Two lithium cells keep a robot's encoder counts alive. They lie side by side on a sheet-steel floor, and this part holds them there.

What it has to suit:
- cells 14.5 mm in diameter and 50 mm long, 19 g each, axes parallel and 16.1 mm apart;
- a foam pad, 3 mm thick, between clamp and cells, to be squeezed to 2 mm;
- two M3 threads in the floor, 25.5 mm each side of the line midway between the cells;
- a circuit board that begins 62 mm from that line on one side, and a wall 54 mm from it on the other;
- shocks of 10 g in transport.

A customer frees the cells from it with one hex key. The box is dry inside. 300 are needed a year.

At 10 g the two cells pull with under 4 N, so a light strap is enough. It is a strip of 1 mm DC01, 24 mm wide, laser-cut, bent into a hat shape and zinc-plated.

The height does the clamping. The inside is 16.5 mm high: 14.5 mm of cell and 2 mm of squeezed foam. With the feet screwed flat to the floor the pressure is always the same, and no one can crush a cell by overtightening.

The two cells are 30.6 mm wide together. The inside is 33 mm, so they drop in with 1.2 mm to spare at each side, and the foam keeps them from rattling.

Each foot is 14 mm long with a 3.4 mm hole, which leaves 4.3 mm of metal to its end. The strap ends 31.5 mm from the middle, well short of board and wall. Two screws free it.

The part in CadQuery (millimetres):

```python
"""Cell clamp, drawn where it sits in the robot: Z is up and the floor's top is at Z 20.
The line midway between the cells runs along X at Y -50; the strap's middle is at X 250."""

import cadquery as cq

CLEAR = {3: 3.4, 4: 4.5, 5: 5.5, 6: 6.6, 8: 9, 10: 11}
SHEET = 2
FOOT_T = 18
FLOOR = FOOT_T + SHEET
CELL = 14.5
CELL_X = 250
CELL_Y = -50
CLAMP_T, CLAMP_WIDE, CLAMP_HALF, CLAMP_FOOT = 1, 24, 17.5, 14
FOAM_SQUEEZED = 2
CLAMP_HIGH = CELL + FOAM_SQUEEZED
CLAMP_SPOTS = [(CELL_X, CELL_Y + s * (CLAMP_HALF + CLAMP_FOOT / 2 + 1)) for s in (1, -1)]

reach = CLAMP_HALF + CLAMP_FOOT
top = CLAMP_HIGH + CLAMP_T
inner = CLAMP_HALF - CLAMP_T
bend_r = CLAMP_T
outer_r = bend_r + CLAMP_T

# half of the strip's section: x across from the middle, y up from the floor
half = (
    cq.Workplane("YZ", origin=(CELL_X - CLAMP_WIDE / 2, CELL_Y, FLOOR))
    .moveTo(0, top)
    .lineTo(CLAMP_HALF - outer_r, top)
    .tangentArcPoint((CLAMP_HALF, top - outer_r), relative=False)
    .lineTo(CLAMP_HALF, CLAMP_T + bend_r)
    .tangentArcPoint((CLAMP_HALF + bend_r, CLAMP_T), relative=False)
    .lineTo(reach, CLAMP_T)
    .lineTo(reach, 0)
    .lineTo(inner + outer_r, 0)
    .tangentArcPoint((inner, outer_r), relative=False)
    .lineTo(inner, CLAMP_HIGH - bend_r)
    .tangentArcPoint((inner - bend_r, CLAMP_HIGH), relative=False)
    .lineTo(0, CLAMP_HIGH)
    .close()
    .extrude(CLAMP_WIDE)
)

holes = (
    cq.Workplane("XY", origin=(0, 0, FLOOR - 1))
    .pushPoints(CLAMP_SPOTS)
    .circle(CLEAR[3] / 2)
    .extrude(CLAMP_T + 2)
)

result = half.mirror("XZ", (0, CELL_Y, 0), union=True).cut(holes)
```
